Both ends of a motor's stator stack need a part that keeps the coils off the iron and in place. One design must serve both ends. Datum: motor axis and the stack's end face, z = 0, z outward.

- Stack: 28 mm bore, twelve teeth 2.8 mm wide, slots from radius 15.1 to 22.8, holes of 1.4 mm at radius 23.4, at 90°, 240° and 300°.
- Slot liners stand out to z = 1.
- Coils lie between radius 15.95 and 22 and reach z = 4.
- Housing bore: 49 mm at the tighter end, where another part begins at z = 7.5. On its way to that end, the part passes a dowel in the housing, whose tip stands at radius 24.3.
- At one end, twelve knurled 1.05 mm solder pins stand at radius 23.1 behind the teeth. A ring board, 1.6 mm thick, rests at z = 5.5 and must go on at one angle.
- Hot winding, soldering and impregnation.
- 6,000 a year.

PPS-GF40 withstands soldering and a hot winding, and moulding forms all the small posts at once. The part is parted at the face on the stack, with 0.6° draft on the standing walls.

A 1 mm plate follows the teeth and ends flush with the slot liners. On each tooth a cheek rises to z = 4, level with the coil, and keeps wire out of the bore. A rim of the same height stands round the coils. At 48.2 mm it clears the housing by 0.4 mm and, on the way in, the dowel by 0.2 mm.

Twelve posts have 1.0 mm holes, which grip the knurls of the 1.05 mm pins. Smooth pins of that size would crack the posts. Three lugs carry the ring board at z = 5.5. One has a 1.5 mm tip that sets the board's angle. At the other end this tip reaches z = 7, still 0.5 mm short of the next part.

Three unevenly spaced pegs let the part fit the stack at one angle only.

CAD program (CadQuery, mm):

```python
"""End insulator."""

import math
import cadquery as cq

BOND = 0.05  # small set-back between neighbouring edges
TEETH = 12
TOOTH_W = 2.8
TIP_BACK = 15.1
TIP_R = 0.8
SLOT_FLOOR = 22.8
SLOT_R = 1
SLOT_MOUTH = 2.2
PEG_ANGLES = (90, 240, 300)
PEG_AT = 23.4
PEG_D = 1.3
PEG_L = 2
INSULATOR_OD, INSULATOR_ID, INSULATOR_T, INSULATOR_WALL, INSULATOR_H, CHEEK_H, DRAFT = 48.2, 28.4, 1, 1, 4, 3, 0.6
LUG_ANGLES, LUG_W, LUG_T, LUG_H, LUG_TIP_W, LUG_TIP_H = (45, 165, 285), 4, 1.15, 5.5, 2, 1.5  # they carry the winding ring
TERMINAL_AT = 23.1
TERMINAL_HOLE = 1
TERMINAL_POST = (1.9, 2.4)
HALF_SLOT = 180 / TEETH


def slot_outline():
    """The slot on +x without its mouth."""
    half = math.radians(HALF_SLOT)
    flank = [(x, x * math.tan(half) - TOOTH_W / 2 / math.cos(half)) for x in (TIP_BACK, SLOT_FLOOR)]
    points = [(x, -y) for x, y in flank] + flank[::-1]
    return (
        cq.Sketch()
        .polygon(points + points[:1])
        .vertices(">X")
        .fillet(SLOT_R)
        .reset()
        .vertices("<X")
        .fillet(TIP_R)
        .reset()
    )


def around(radius, angles):
    return [cq.Location((0, 0, 0), (0, 0, 1), angle) * cq.Location((radius, 0, 0)) for angle in angles]


outer, inner, lean = INSULATOR_OD / 2, INSULATOR_OD / 2 - INSULATOR_WALL, (INSULATOR_H - INSULATOR_T) * math.tan(math.radians(DRAFT))
lug_at = SLOT_FLOOR + BOND + LUG_T / 2

# The yoke and its teeth, with a tooth on +x
slot = cq.Workplane("XY").placeSketch(slot_outline()).extrude(INSULATOR_T).val()
slots = cq.Workplane("XY").polarArray(0, HALF_SLOT, 360, TEETH).eachpoint(lambda loc: slot.moved(loc))
mouths = (
    cq.Workplane("XY")
    .polarArray(TIP_BACK, HALF_SLOT, 360, TEETH)
    .rect(2 * SLOT_MOUTH, SLOT_MOUTH)
    .extrude(INSULATOR_T)
)
plate = (
    cq.Workplane("XY")
    .circle(INSULATOR_OD / 2)
    .circle(INSULATOR_ID / 2)
    .extrude(INSULATOR_T)
    .cut(slots)
    .cut(mouths)
)

rim = (
    cq.Workplane("XZ")
    .polyline([(inner, INSULATOR_T), (outer, INSULATOR_T), (outer - lean, INSULATOR_H), (inner + lean, INSULATOR_H)])
    .close()
    .revolve(360, (0, 0), (0, 1))
)

# a cheek on each tooth keeps its coil out of the bore
cheek_outline = (
    cq.Sketch()
    .circle(TIP_BACK - BOND / 2)
    .circle(INSULATOR_ID / 2, mode="s")
    .parray(TIP_BACK, HALF_SLOT, 360, TEETH)
    .rect(2 * SLOT_MOUTH, SLOT_MOUTH, mode="s")
    .reset()
    .clean()
)
cheeks = (
    cq.Workplane("XY", origin=(0, 0, INSULATOR_T))
    .placeSketch(cheek_outline)
    .extrude(CHEEK_H, taper=DRAFT)
)

# a post behind each coil takes a terminal pin
posts = (
    cq.Workplane("XY", origin=(0, 0, INSULATOR_T))
    .polarArray(TERMINAL_AT - BOND, 0, 360, TEETH)
    .rect(*TERMINAL_POST)
    .extrude(INSULATOR_H - INSULATOR_T, taper=DRAFT)
)
terminal_holes = (
    cq.Workplane("XY", origin=(0, 0, INSULATOR_T))
    .polarArray(TERMINAL_AT, 0, 360, TEETH)
    .circle(TERMINAL_HOLE / 2)
    .extrude(INSULATOR_H - INSULATOR_T)
)

lugs = (
    cq.Workplane("XY", origin=(0, 0, INSULATOR_T))
    .pushPoints(around(lug_at, LUG_ANGLES))
    .rect(LUG_T, LUG_W)
    .extrude(LUG_H - INSULATOR_T, taper=DRAFT)
)

# one lug's tip clocks the winding ring
lug_tip = (
    cq.Workplane("XY", origin=(0, 0, LUG_H))
    .pushPoints(around(lug_at, LUG_ANGLES[:1]))
    .rect(LUG_T - 3 * BOND, LUG_TIP_W)
    .extrude(LUG_TIP_H, taper=DRAFT)
)

pegs = (
    cq.Workplane("XY")
    .pushPoints(around(PEG_AT, PEG_ANGLES))
    .circle(PEG_D / 2)
    .extrude(-PEG_L)
)

result = (
    plate.union(rim)
    .union(cheeks)
    .union(posts)
    .cut(terminal_holes)
    .union(lugs)
    .union(lug_tip)
    .union(pegs)
)
```
